- One of two plates that join a glass lifter's boom to its mast, like a fork round the pivot.
- Datum: the pivot's centre; u forward along the boom, v square to it upward.
- Pivot: 25 mm pin, up to 10 kN per plate. A bolted tab keeps the pin from turning; its M8 bolt lies 32 mm from the centre, 73° up from u.
- Boom: steel tube 120 high × 80 wide with 8 mm corners, axis at v 145, starting at u -70. The plate lies on its side.
- Extension actuator: 16 mm pin at u 188, v 50, 7 kN along the boom.
- Lift: a bracket on the outer face, u 367 to 423 and v 139 to 159, brings 12 kN upward, 45 mm outside the plate.
- Valve bracket: two M5 screws at v 174, u 36 and 84.
- The boom swings from -25° to +50°. At its lowest, a 22 mm hose elbow on the mast comes to u 118, v -67.
- 240 a year.

All the forces lie in or close to the plate's plane, so a flat piece of 10 mm S355, laser-cut and welded to the tube, carries them without bends. The 25 and 16 mm pin holes are reamed in a jig, and the small threads are tapped there. At the pivot, 10 kN on 25 × 10 mm presses with 40 MPa.

The plate is deep where the pivot hangs below the tube and tapers forward to u 606, well past the lift bracket. The bracket therefore sits where the tube's wall backs the plate, which helps against the 45 mm offset.

The upper edge runs at v 178 to 186, below the tube's rounded corner, so its weld lies on flat metal. The lower edge rises steeply ahead of the pivot. With the boom at its lowest, this leaves about 26 mm to the hose elbow.

Two round openings, 66 and 48 mm, take out 0.4 kg.

The part in CadQuery (millimetres):

```python
"""Boom side."""

import math
import cadquery as cq

LUG = 10
TELE_REAR = (188, 50)
VALVE_U = 60
VALVE_SIDE_SCREWS = [(VALVE_U + k * 24, 174) for k in (1, -1)]
FLAG_SCREW, BOOM_FLAG_ANGLE = 32, 73
PIN_D = 25
SMALL_PIN_D = 16
SMALL_SEAT = 18


def sin(angle):
    return math.sin(math.radians(angle))


def cos(angle):
    return math.cos(math.radians(angle))


def polar(radius, angle, about=(0, 0)):
    return about[0] + radius * cos(angle), about[1] + radius * sin(angle)


def outline(*corners):
    """A closed wire through corners (x, y, radius), each rounded."""
    wire = cq.Workplane("XY")
    for i, (x, y, radius) in enumerate(corners):
        at = cq.Vector(x, y)
        back = (cq.Vector(*corners[i - 1][:2]) - at).normalized()
        on = (cq.Vector(*corners[(i + 1) % len(corners)][:2]) - at).normalized()
        half = math.acos(back.dot(on)) / 2
        start = at + back * (radius / math.tan(half))
        middle = at + (back + on).normalized() * (radius * (1 / math.sin(half) - 1))
        end = at + on * (radius / math.tan(half))
        wire = wire.lineTo(start.x, start.y) if i else wire.moveTo(start.x, start.y)
        wire = wire.threePointArc((middle.x, middle.y), (end.x, end.y))
    return wire.close()


side = (
    outline((-62, 186, 8), (-84, -78, 78), (55, -84, 70), (130, 5, 40), (262, 22, 80), (480, 76, 120), (606, 104, 32), (606, 178, 32))
    .extrude(LUG)
)

for d, spots in (
    (66, [(120, 66)]),
    (48, [(242, 66)]),
    (PIN_D, [(0, 0)]),
    (SMALL_PIN_D, [TELE_REAR]),
    (8, [polar(FLAG_SCREW, BOOM_FLAG_ANGLE)]),
    (5, VALVE_SIDE_SCREWS),
):
    side = side.cut(cq.Workplane("XY").pushPoints(spots).circle(d / 2).extrude(LUG))

result = side
```
